Sixty a year of these friction plates go into a wrist lock, six at a time, in turn with six hard stainless plates of 0.8 mm, in a gap of 9.6 mm. They sit round a boss of 23.4 mm and must turn with it by a single 5 mm dowel at 29 mm radius, while a second 5 mm dowel at the same radius, which belongs to the other plates, swings round them and comes no nearer than 86° to the first. The lock is clamped dry with 2.9 kN and slips at 92 N m over its eleven faces.

Six plates have half of the 9.6 mm gap, so each is 0.8 mm thick. Phosphor bronze strip runs dry on the stainless partners, and the laser cuts the whole outline.

The second dowel sets the ring's size. Its inner side passes at 26.5 mm radius, so a 52 mm ring clears it by 0.5 mm and keeps as much face as possible: 2,900 / 1,690 = 1.7 MPa. The 23.6 mm bore centres the leaf on the boss.

One ear, 11 mm wide, reaches out to the driving dowel. A leaf with two working faces passes 2 × 92 / 11 = 16.7 N m, which puts 577 N on the dowel's hole. On 5 × 0.8 mm that is 144 MPa, fair for hard bronze strip. The hole is 5.15 mm, so that the leaf can slide along the dowel as the lock opens. Fillets of 3 mm lead the ear into the ring.

The model, in FreeCAD:

```python
"""Head leaf."""

import math
import FreeCAD as App
import Part
from FreeCAD import Vector

LEAF_T = 0.8
LEAF_D = 52
LEAF_EAR = 11
LEAF_PLAY = 0.15
LEAF_DOWEL = 5
LEAF_DOWEL_R = 29
TRUNNION_BOSS = 23.4
Z = Vector(0, 0, 1)


def polar(r, angle):
    return r * math.cos(math.radians(angle)), r * math.sin(math.radians(angle))


def about_x(x, r, angle):
    """A point round the x axis; the angle runs from -z toward -y."""
    along, aside = polar(r, angle)
    return Vector(x, -aside, -along)


def round_x(r, angle):
    """The same point in a sketch that is drawn in (y, z)."""
    return tuple(about_x(0, r, angle))[1:]


def leaf_outline():
    """A ring with one ear, which points to the sketch's -y."""
    ear = Vector(*round_x(LEAF_DOWEL_R, 0), 0)
    ring_r = LEAF_D / 2
    ear_r = LEAF_EAR / 2
    fillet_r = 3

    # The fillet touches the ring and the straight side of the ear
    cx = ear_r + fillet_r
    cy = -math.sqrt((ring_r + fillet_r) ** 2 - cx ** 2)
    centre = Vector(cx, cy, 0)
    on_ring = centre * (ring_r / (ring_r + fillet_r))
    on_ear = Vector(ear_r, cy, 0)
    to_ring = math.degrees(math.atan2(-cy, -cx))
    middle = centre + Vector(*polar(fillet_r, (to_ring + 180) / 2), 0)
    ear_end = Vector(ear_r, ear.y, 0)

    def across(p):
        return Vector(-p.x, p.y, p.z)

    edges = [
        Part.Arc(on_ring, Vector(0, ring_r, 0), across(on_ring)).toShape(),
        Part.Arc(across(on_ring), across(middle), across(on_ear)).toShape(),
        Part.LineSegment(across(on_ear), across(ear_end)).toShape(),
        Part.Arc(across(ear_end), ear - Vector(0, ear_r, 0), ear_end).toShape(),
        Part.LineSegment(ear_end, on_ear).toShape(),
        Part.Arc(on_ear, middle, on_ring).toShape(),
    ]
    bore = Part.Circle(Vector(0, 0, 0), Z, TRUNNION_BOSS / 2 + 0.1)
    dowel = Part.Circle(ear, Z, (LEAF_DOWEL + LEAF_PLAY) / 2)
    wires = [Part.Wire(edges), Part.Wire(bore.toShape()), Part.Wire(dowel.toShape())]
    return Part.makeFace(wires, "Part::FaceMakerBullseye")


outline = leaf_outline()
thickness = LEAF_T

plate = outline.extrude(Z * thickness)

result = plate
Part.show(result)
```
